The left landing skid of a 64 kg unmanned helicopter must take its quarter shares of a 2 g landing, 314 N at each of two feet. From the landing gear's middle at ground level, with x forward and y to the left, it plugs into two level sockets at x = ±235, z = 244. They are 20.25 mm in bore and reach from y = 73 to 103, with an upright M4 bolt at y = 94. Clamps for 20 mm tube tie it to cross tubes at (271, 206, 152) and (−263, 206, 152). The front foot, near x = 328 and y = 277, also carries a 5 mm plate for ground wheels, on two M4 bolts 38 mm apart. Wet crops and rough ground. 200 a year.

One bent tube replaces legs, runner and welds. The sockets and clamps ask for 20 mm outside; I choose a 1.5 mm wall in 6061.

The bend cuts off the corner at (328, 277), so on level ground the front foot rests on its straight, from x = 260 to 135. At the socket's mouth its 314 N acts at worst 162 mm outboard and 25 mm ahead, or 139 mm outboard and 100 mm behind. With a section modulus of 375 mm³ the first makes 136 MPa of bending and 10 MPa of shear, the second 116 and 42, about 137 MPa together either way. The foot's own bend is worse off: it reaches 173 mm ahead of a load at x = 135, which puts 156 MPa of bending and compression on the inside of the curve and 28 of shear, about 164 together. T6 yields at 240. This leaves out the help of the cross tubes. A landing on one skid alone would double the load and bend it, and then the tube is replaced.

- All eight bends share a 45 mm radius, so one die set does them. The tube is bent in the solution-treated T4 temper and aged to T6 afterwards, since T6 would crack and annealed tube wouldn't harden by ageing alone.
- A middle arch lifts the runner's centre by 92 mm. The skid stands on two separate feet and doesn't rock on a ridge.
- The wheel plate's holes lie on the bend's centre line. All bolt holes are 4.5 mm.

Anodising guards against spray.

The model, in FreeCAD:

```python
"""Skid left."""

import math
import FreeCAD as App
import Part
from FreeCAD import Vector

PLATE_IN, PLATE_T = 70, 3  # the frame's side plates
PLATE_OUT = PLATE_IN + PLATE_T
LEG_PITCH = 470
LEG_Z = 244
SKID_D = 20
SIDES = (-1, 1)
CLEARANCE = {3: 3.4, 4: 4.5, 5: 5.5, 6: 6.6}


def bent(corners, radius, d, wall=0):
    """Tube or rod through these corners, with one bend radius."""
    edges = []
    start = corners[0]
    for before, corner, after in zip(corners, corners[1:], corners[2:]):
        back = (before - corner).normalize()
        ahead = (after - corner).normalize()
        half_angle = back.getAngle(ahead) / 2
        setback = radius / math.tan(half_angle)
        bend_start = corner + back * setback
        bend_end = corner + ahead * setback
        middle = corner + (back + ahead).normalize() * (radius / math.sin(half_angle) - radius)
        edges.append(Part.LineSegment(start, bend_start).toShape())
        edges.append(Part.Arc(bend_start, middle, bend_end).toShape())
        start = bend_end
    edges.append(Part.LineSegment(start, corners[-1]).toShape())
    path = Part.Wire(edges)

    def swept(r):
        profile = Part.Wire(Part.Circle(corners[0], corners[1] - corners[0], r).toShape())
        return path.makePipeShell([profile], True, False)

    piece = swept(d / 2)
    if wall:
        piece = piece.cut(swept(d / 2 - wall))
    return piece


BEND_R = 45
SKID_WALL = 1.5
SOCKET_L = 30
LEG_TOP, TOE, HEEL_X = Vector(LEG_PITCH / 2, 160, LEG_Z), Vector(328, 277, SKID_D / 2), 306
HALF_SKID = [Vector(LEG_PITCH / 2, PLATE_OUT, LEG_Z), LEG_TOP, TOE, Vector(111, 238, SKID_D / 2), Vector(52, 190, 102)]
SKID = HALF_SKID + [Vector(-HEEL_X if p == TOE else -p.x, p.y, p.z) for p in HALF_SKID[::-1]]  # the left one, about the gear's middle
LEG_BACK, FOOT_WAY = (LEG_TOP - TOE).normalize(), (HALF_SKID[3] - TOE).normalize()
TOE_ANGLE = LEG_BACK.getAngle(FOOT_WAY)
TOE_MIDDLE = (FOOT_WAY + LEG_BACK).normalize()
TOE_CENTRE = TOE + TOE_MIDDLE * (BEND_R / math.sin(TOE_ANGLE / 2))
TOE_NORMAL = LEG_BACK.cross(FOOT_WAY).normalize()
TOE_NORMAL = TOE_NORMAL * math.copysign(1, TOE_NORMAL.y)
HOOK_HOLES = (-58, -8)  # angles around the toe's bend


def skid_holes():
    """On the left skid: the wheel hook's two, and one in each end."""
    outward = TOE_MIDDLE * -BEND_R
    holes = [(TOE_CENTRE + App.Rotation(TOE_NORMAL, a).multVec(outward) + TOE_NORMAL * (SKID_D / 2), TOE_NORMAL) for a in HOOK_HOLES]
    return holes + [(Vector(s * LEG_PITCH / 2, PLATE_OUT + SOCKET_L - 9, LEG_Z + SKID_D / 2), Vector(0, 0, 1)) for s in SIDES]


def make_skid_left():
    skid = bent(SKID, BEND_R, SKID_D, SKID_WALL)
    drills = [Part.makeCylinder(CLEARANCE[4] / 2, SKID_D + 2, point + way, way * -1) for point, way in skid_holes()]
    return skid.cut(drills)


result = make_skid_left()
Part.show(result)
```
